Please design the plate that carries a roller bogie at the end of a truck's support leg. Two identical plates sit on each leg, one on each flank.

Take the bogie's pivot as zero, x toward the truck, z up. The leg is 100 wide and 60 high, from z = -30 to 30, and ends at x = 105. The floor is at z = -50, and 20 mm must stay clear above it. The lowered fork's underside is at z = 34. From x = 195 the fork's stiffeners hang where a plate on the leg's flank would stand.

The pivot pin is 20 in diameter and tight in one plate. A spring pin of 8, at x = 26, z = -8, limits the bogie's rocking. The bogie's links run 1 mm inside the leg's flanks.

One leg carries up to 8 kN. Indoors, on dry floors. Yearly need: 1,200.

Two plates share 8 kN, so each takes 4 kN at the pivot, 105 mm beyond the leg's end. With the leg's full height of 60 and a thickness of 12, the bending stress there is 4,000 x 105 / 7,200 = 58 MPa. S355 carries that easily, and the pin's pressure in its hole is only 17 MPa.

The plate overlaps the leg by 80 mm and tapers to 32 high at its end, so the seam runs out gradually along the leg. It stops at x = 185, 10 mm before the fork's stiffeners. The nose is a half round of R30 about the pivot, which keeps the ground clearance.

The blank is laser-cut, with the pivot hole left at 19. Once both plates are welded to the leg, their two holes are opened and reamed in line to 20, because welding shifts the plates by more than the pin's play, and the pin must pass through both, sit tight in one and not turn. Every plate has the 8 mm hole for the spring pin, although only one of each pair uses it: one part serves all four places. It is coated after welding, with the reamed hole masked, because paint would use up the pin's play.

The part in FreeCAD (millimetres):

```python
"""Leg cheek, drawn flat: x runs toward the truck, y is the height above the floor, z the thickness. The brief's pivot is at (-795, 50)."""

import FreeCAD as App
import Part
from FreeCAD import Vector

THICK = 12
GROUND = 20  # clearance under the leg and its plates
LEG_H = 60
LEG_END = -690
BOGIE_X = -795
BOGIE_Z = 50
CHEEK_END = -610
AXLE_D = 20  # as reamed after welding; the blank is cut with 19
BOGIE_STOP = (26, -8)
STOP_PIN = 8


r, nose = LEG_H / 2, BOGIE_X - LEG_H / 2
points = [
    Vector(nose + r, GROUND, 0),
    Vector(LEG_END, GROUND, 0),
    Vector(CHEEK_END, GROUND + 14, 0),
    Vector(CHEEK_END, GROUND + LEG_H - 14, 0),
    Vector(LEG_END, GROUND + LEG_H, 0),
    Vector(nose + r, GROUND + LEG_H, 0),
]
round_end = Part.Arc(points[-1], Vector(nose, GROUND + r, 0), points[0]).toShape()
outline = Part.Wire(Part.makePolygon(points).Edges + [round_end])
cheek = Part.Face(outline).extrude(Vector(0, 0, THICK))

axle_hole = Part.makeCylinder(AXLE_D / 2, THICK, Vector(BOGIE_X, BOGIE_Z, 0))
stop_hole = Part.makeCylinder(STOP_PIN / 2, THICK, Vector(BOGIE_X + BOGIE_STOP[0], BOGIE_Z + BOGIE_STOP[1], 0))
cheek = cheek.cut(axle_hole).cut(stop_hole)

result = cheek
Part.show(result)
```
